- Closes the back of a servo motor over its encoder and carries the cable connector.
- Datum: joint face and shaft axis, rearward positive; x right, y up, seen from the rear.
- Carrier in front: body 54.8 mm square, ribbed at the sides and cut in at the corners for the M5 screws; 47.98 mm spigot, 5 mm long, with O-ring; 2 mm dowel at (9, −24.8), standing out 3.75 mm; four M3 × 12 screws at (±24.6, 14.5) and (±14.5, −24.6), which need 6.5 mm of thread beyond the joint.
- Encoder: 36 mm across, ending at 32.25 mm. Leads of 1.5 mm run round it at radius 20.
- Connector: 28 mm square foot on a plane 27 mm above the axis, centred at 22 mm. Four M2.5 screws on a 22.6 mm square reach 4 mm in. A 22 × 1.5 O-ring seals it; leads need a 16 mm opening.
- Dust must stay out.
- M5 screws on a 63 mm circle at 45° need access from behind.
- Room 55 mm square. 5,000 a year.

A deep cup with a flat pad and lugs suits an A380 die casting. Only the joint, seat, pad and holes are machined.

The cup is 51.4 mm across at the joint and 39 mm long. Inside it starts at 46.8 mm, which leaves about 5 mm round the encoder for the leads, and its floor stands 4.25 mm behind the encoder. Both walls have draft for the die.

The pad is milled flat at 27 mm for the O-ring. Its M2.5 holes are blind: they stop about 0.6 mm short of the inside, so no dust passes along the threads.

Lugs 5.5 mm thick take the cover screws and leave 6.5 mm of each for the carrier. The screws sit as far out as the body allows, because their heads must clear the cup. That leaves only 1 mm of wall outside the holes, so the 48 mm seat and the dowel take any sideways load.

CAD program (CadQuery, mm):

```python
"""Rear cover. z runs rearward from the motor's mounting face, so the joint face lies at z = 129.5; x and y are the brief's."""

from math import hypot, radians, sqrt, tan
import cadquery as cq

DRAFT = 1
CAST_R = 1
LEAD_IN, EDGE_BREAK, FACE_STOCK = 0.5, 0.3, 0.5
M25 = 2.5
M3 = 3
M3_CLEAR = 3.4
PITCH = {M25: 0.45, M3: 0.5}
CARRIER_END = 129.5
MOTOR_END = 168.5
BODY_W, TOP_W, CHANNEL_R, EDGE_R = 54.8, 34.6, 4.2, 0.6
SIDE_GROOVE, SIDE_GROOVE_R = [(0, 4.2), (1.9, 5.8), (2.8, 10), (0, 12)], 2  # depth, height above the axis
LUG_NEAR, LUG_FAR, LUG_T = 14.5, 24.6, 5.5
COVER_SCREWS = [(-LUG_FAR, LUG_NEAR), (LUG_FAR, LUG_NEAR), (LUG_NEAR, -LUG_FAR), (-LUG_NEAR, -LUG_FAR)]
COVER_D, COVER_DRAFT, COVER_EDGE_R = 51.4, 0.8, 1.2
PAD_W, PAD_Y, PAD_R, PAD_STOCK = 35.8, 27, 2.5, 0.8
SEAT_D = 48
SEAT_L = 5.5
COVER_BORE, COVER_CORE_DRAFT, COVER_WALL, LEAD_HOLE_D = 46.8, 1.5, 2.5, 16
PAD_TAP_L, PAD_DRILL_L = 4.8, 5.6
DOWEL_SLIP = 2.1
DOWEL_AT = (9, -24.8)
DOWEL_ROOM = 4
SWIVEL_Z = 151.5
FOOT_PITCH = 22.6


def turned(points):
    """A round piece from its half section (r, z)."""
    return cq.Workplane("XZ").polyline(points).close().revolve(360, (0, 0), (0, 1))


def bore(d, mouth, floor, lead=LEAD_IN):
    """What a bore with a lead-in chamfer takes away."""
    inward = lead if floor > mouth else -lead
    return turned([(0, mouth), (d / 2 + lead, mouth), (d / 2, mouth + inward), (d / 2, floor), (0, floor)])


def tapped(d, tap_l, drill_l):
    """A blind tapped hole from z = 0 downward, with the point of its 140 degree drill."""
    r = (d - PITCH[d]) / 2
    return turned([(0, 0), (d / 2, 0), (d / 2, -tap_l), (r, -tap_l), (r, -drill_l), (0, -drill_l - r * tan(radians(20)))])


def dowel_hole(d, depth):
    """A blind hole from z = 0 upward, with its lead-in and the drill's point."""
    r = d / 2
    return turned([(0, 0), (r + EDGE_BREAK, 0), (r, EDGE_BREAK), (r, depth), (0, depth + r * tan(radians(31)))])


def lug_outline():
    """Three ribs a side and a channel behind each mounting hole, ending at the top inside the pad."""
    half, top = BODY_W / 2, TOP_W / 2
    quarter = [(half - depth, y, SIDE_GROOVE_R if depth else EDGE_R) for depth, y in SIDE_GROOVE]
    quarter += [(half, top, EDGE_R), (top, top, CHANNEL_R)]
    upper = quarter + [(top, PAD_Y - PAD_R, 0)]
    lower = quarter + [(top, half, EDGE_R)]
    corners = upper + [(-x, y, r) for x, y, r in reversed(upper)]
    corners += [(-x, -y, r) for x, y, r in lower] + [(x, -y, r) for x, y, r in reversed(lower)]  # underside
    outline = cq.Face.makeFromWires(cq.Wire.makePolygon([cq.Vector(x, y, 0) for x, y, _ in corners], close=True))
    for radius in (EDGE_R, SIDE_GROOVE_R, CHANNEL_R):
        places = [(x, y) for x, y, r in corners if r == radius]
        outline = outline.fillet2D(
            radius,
            [v for v in outline.Vertices() if any(abs(v.X - x) + abs(v.Y - y) < 0.001 for x, y in places)],
        )
    return outline


FOOT_SCREWS = [(i * FOOT_PITCH / 2, k * FOOT_PITCH / 2) for i, k in ((-1, -1), (1, -1), (1, 1), (-1, 1))]


def cover_casting():
    """The rear cover as it leaves the die: a cup with the connector's pad, and lugs that continue the ribs."""
    joint = CARRIER_END - FACE_STOCK
    r, side, top = COVER_D / 2, PAD_W / 2, PAD_Y + PAD_STOCK

    # the fillet between the pad's side and the cup
    cx = side + PAD_R
    cy = sqrt((r + PAD_R) ** 2 - cx**2)
    k = r / hypot(cx, cy)

    outside = (
        cq.Workplane("XY", origin=(0, 0, joint))
        .moveTo(side, cy)
        .lineTo(side, top - PAD_R)
        .tangentArcPoint((side - PAD_R, top), relative=False)
        .lineTo(PAD_R - side, top)
        .tangentArcPoint((-side, top - PAD_R), relative=False)
        .lineTo(-side, cy)
        .tangentArcPoint((-cx * k, cy * k), relative=False)
        .threePointArc((0, -r), (cx * k, cy * k))
        .tangentArcPoint((side, cy), relative=False)
        .close()
        .extrude(MOTOR_END - joint, taper=COVER_DRAFT)
        .faces(">Z")
        .edges()
        .fillet(COVER_EDGE_R)
    )
    lugs = cq.Workplane(
        obj=cq.Solid.extrudeLinear(lug_outline(), cq.Vector(0, 0, CARRIER_END + LUG_T - joint), DRAFT)
    ).translate((0, 0, joint))
    inside = (
        cq.Workplane("XY", origin=(0, 0, joint))
        .circle(COVER_BORE / 2)
        .extrude(MOTOR_END - COVER_WALL - joint, taper=COVER_CORE_DRAFT)
        .faces(">Z")
        .edges()
        .fillet(CAST_R)
    )
    return outside.union(lugs).cut(inside)


pad = cq.Plane((0, PAD_Y, SWIVEL_Z), (1, 0, 0), (0, 1, 0))

# what is left once the joint face and the pad are machined
room = 2 * BODY_W
machined = cq.Workplane("XY", origin=(0, PAD_Y - room / 2, CARRIER_END)).box(room, room, room, centered=(True, True, False))

screw_holes = (
    cq.Workplane("XY", origin=(0, 0, CARRIER_END))
    .pushPoints(COVER_SCREWS)
    .circle(M3_CLEAR / 2)
    .extrude(MOTOR_END - CARRIER_END)
)
hole = tapped(M25, PAD_TAP_L, PAD_DRILL_L).val()
foot_holes = cq.Workplane(pad).pushPoints(FOOT_SCREWS).eachpoint(lambda loc: hole.moved(loc), True)

cover = (
    cover_casting()
    .intersect(machined)
    .cut(bore(SEAT_D, CARRIER_END, CARRIER_END + SEAT_L))
    .cut(screw_holes)
    .cut(dowel_hole(DOWEL_SLIP, DOWEL_ROOM).translate((*DOWEL_AT, CARRIER_END)))
    .cut(cq.Workplane(pad).circle(LEAD_HOLE_D / 2).extrude(-PAD_Y))
    .cut(foot_holes)
)

result = cover
```
